A gantry beam is a welded tube whose face is too uneven for a ball rail. The lower of its two rails is 2,940 mm long and 28 mm wide, with M8 screws every 80 mm that reach 10 mm past its underside. It needs a flat, continuous line of support, in one plane with the upper rail's. The screws mustn't bear on the tube wall behind. The shop's mill machines just under 500 mm of length at one setting. We build 60 beams a year and expect to use six of these supports on each.

Since one setting of the mill can't cover the rail, the support is split into pads. Each is S235 flat bar, 478 × 40 mm, and six stand in a row at 480 mm pitch, with 2 mm gaps. The rail's ends overhang the row by 31 mm, past their last screws. The pitch is six screw spacings, so every pad has the same six M8 holes at 80 mm and none falls on a joint.

The bar is welded to the beam with 4.5 mm to spare. After stress relief it is milled, then ground in one holding with the other pads, down to 11.5 mm. Welding distortion is cut away this way instead of being passed on to the rail.

The 11.5 mm thickness takes all 10 mm of screw and keeps its tip off the tube. The 40 mm width leaves 6 mm on each side of the rail. This rail is aligned from the other one, so the pad needs no locating pins.

The model, in CadQuery:

```python
"""Lower seat."""

import cadquery as cq

SEAT_PITCH = 480
SEAT_L = 478
SEAT_T = 11.5
LOWER_SEAT = (10, 50)
RAIL30_PITCH = 80
RAIL30_SCREW = 8

result = (
    cq.Workplane("XY")
    .box(SEAT_L, LOWER_SEAT[1] - LOWER_SEAT[0], SEAT_T, centered=(True, True, False))
    .faces(">Z")
    .workplane(origin=(0, 0, SEAT_T))
    .rarray(RAIL30_PITCH, 1, SEAT_PITCH // RAIL30_PITCH, 1)
    .hole(RAIL30_SCREW)
)
```
